- Holds an outboard bearing for a small motor's shaft, so the belt's pull doesn't bend it.
- Zero is the outer face of the plate on which the motor is mounted.
- The motor takes three M3 screws, evenly spaced on a 24 mm circle, through that plate.
- Pulley: 17.6 mm across its flange, ending at 12 mm. A 9 mm wide belt leaves it to one side.
- One screw lies on the line to the driven pulley, between the belt's two runs.
- Bearing: 5 x 13 x 4, fixed on the shaft from 12.6 to 16.6 mm. Its outer ring must be free to move lengthways.
- The shaft ends at 17 or 18 mm, depending on the plate.
- Belt load: about 130 N plus pretension; up to 16,500 rpm.
- Two in each leg, so ten a year.

The motor's own three screws are the only fixing points near the shaft, so the bridge stands on them. Three legs 5.8 mm across and 12.6 mm long carry a 3 mm spider with a 17 mm hub. One leg stands inside the belt's loop, and the other two stand outside it.

The legs are hollowed to a 19 mm circle, which leaves 0.7 mm round the pulley's flange. That thins their inner wall to 0.8 mm beside the screw holes. The screws clamp the legs in compression, so I accept it.

The bearing seat is 13 mm with no press and 4.4 mm deep, so the 4 mm ring can float. A 1 mm lip with an 11 mm hole closes the end and lets the shaft through. At ten a year I mill it from 7075-T6, then tumble and anodise it.

CAD program (build123d, mm):

```python
"""Motor bridge."""

import math
from build123d import *

LEAD_IN = 0.5
CLEAR = {2: 2.4, 2.5: 2.9, 3: 3.4, 4: 4.5, 5: 5.5, 6: 6.6, 8: 9}
MOTOR_PCD = 24
MOTOR_SHAFT = 5
BRIDGE_LEG, BRIDGE_LEG_L, BRIDGE_T, BRIDGE_HUB, BRIDGE_H, BRIDGE_LIP = 5.8, 12.6, 3, 17, 18, 1  # carries the shaft's end against the belt's pull
BRIDGE_ROOM = 19  # its legs are hollowed to this round pulley and belt
BRIDGE_BEARING = (MOTOR_SHAFT, 13, 4)
DOWN = (0, 0, -1)
STANDING, HANGING = (Align.CENTER, Align.CENTER, Align.MIN), (Align.CENTER, Align.CENTER, Align.MAX)


def polar(r, angle):
    """A point at radius r, at an angle in degrees from +y toward +x."""
    return r * math.sin(math.radians(angle)), r * math.cos(math.radians(angle))


def ring(pcd, count, start=0):
    return [polar(pcd / 2, start + k * 360 / count) for k in range(count)]


def facing(way, points):
    """Places whose z points out of a face."""
    return [Location(Plane(origin=p, z_dir=way)) for p in points]


def outline(*corners):
    """A polygon whose corners are (x, y), or (x, y, radius) if they are rounded."""
    points, runs = [Vector(*c[:2]) for c in corners], []
    for k, corner in enumerate(corners):
        p = points[k]
        a, b = (points[k - 1] - p).normalized(), (points[(k + 1) % len(points)] - p).normalized()
        half, r = math.radians(a.get_angle(b)) / 2, corner[2] if len(corner) > 2 else 0
        runs.append([p + a * r / math.tan(half), p + (a + b).normalized() * r * (1 / math.sin(half) - 1), p + b * r / math.tan(half)] if r else [p])
    edges = []
    for run, following in zip(runs, runs[1:] + runs[:1]):
        edges += [Edge.make_three_point_arc(*run)] if len(run) > 1 else []
        edges += [Edge.make_line(run[-1], following[0])] if (following[0] - run[-1]).length > 1e-6 else []
    face = Face(Wire(edges))
    return face if face.normal_at().Z > 0 else -face


def revolved(*profile):
    """A solid of revolution about z, from (radius, z) corners."""
    return Solid.revolve(Plane.XZ * outline(*profile), 360, Axis.Z)


def drilled(d, depth):
    Cylinder(d / 2, depth, align=HANGING, mode=Mode.SUBTRACT)


def seat(d, depth, lead_in=LEAD_IN):
    """A bore with a lead-in."""
    add(revolved((0, 0), (d / 2 + lead_in, 0), (d / 2, -lead_in), (d / 2, -depth), (0, -depth)), mode=Mode.SUBTRACT)


BRIDGE_SPOTS = ring(MOTOR_PCD, 3, 90)

with BuildPart() as bridge:
    with BuildSketch(Plane.XY.offset(BRIDGE_LEG_L)) as arms:
        Circle(BRIDGE_HUB / 2)
        with PolarLocations(MOTOR_PCD / 4, len(BRIDGE_SPOTS)):
            SlotCenterToCenter(MOTOR_PCD / 2, BRIDGE_LEG)
        fillet([v for v in arms.vertices() if abs(math.hypot(v.X, v.Y) - BRIDGE_HUB / 2) < 1e-3], 3.2)
    extrude(amount=BRIDGE_T)
    with Locations((0, 0, BRIDGE_LEG_L)):
        Cylinder(BRIDGE_HUB / 2, BRIDGE_H - BRIDGE_LEG_L, align=STANDING)
    with Locations(*BRIDGE_SPOTS):
        Cylinder(BRIDGE_LEG / 2, BRIDGE_LEG_L, align=STANDING)
        Hole(CLEAR[3] / 2)
    Cylinder(BRIDGE_ROOM / 2, BRIDGE_LEG_L, align=STANDING, mode=Mode.SUBTRACT)
    with Locations(*facing(DOWN, [(0, 0, BRIDGE_LEG_L)])):  # the bearing is bonded on the shaft, and floats in this seat
        seat(BRIDGE_BEARING[1], BRIDGE_H - BRIDGE_LIP - BRIDGE_LEG_L, 0.3)
        drilled(BRIDGE_BEARING[1] - 2, BRIDGE_H)

result = bridge.part
```
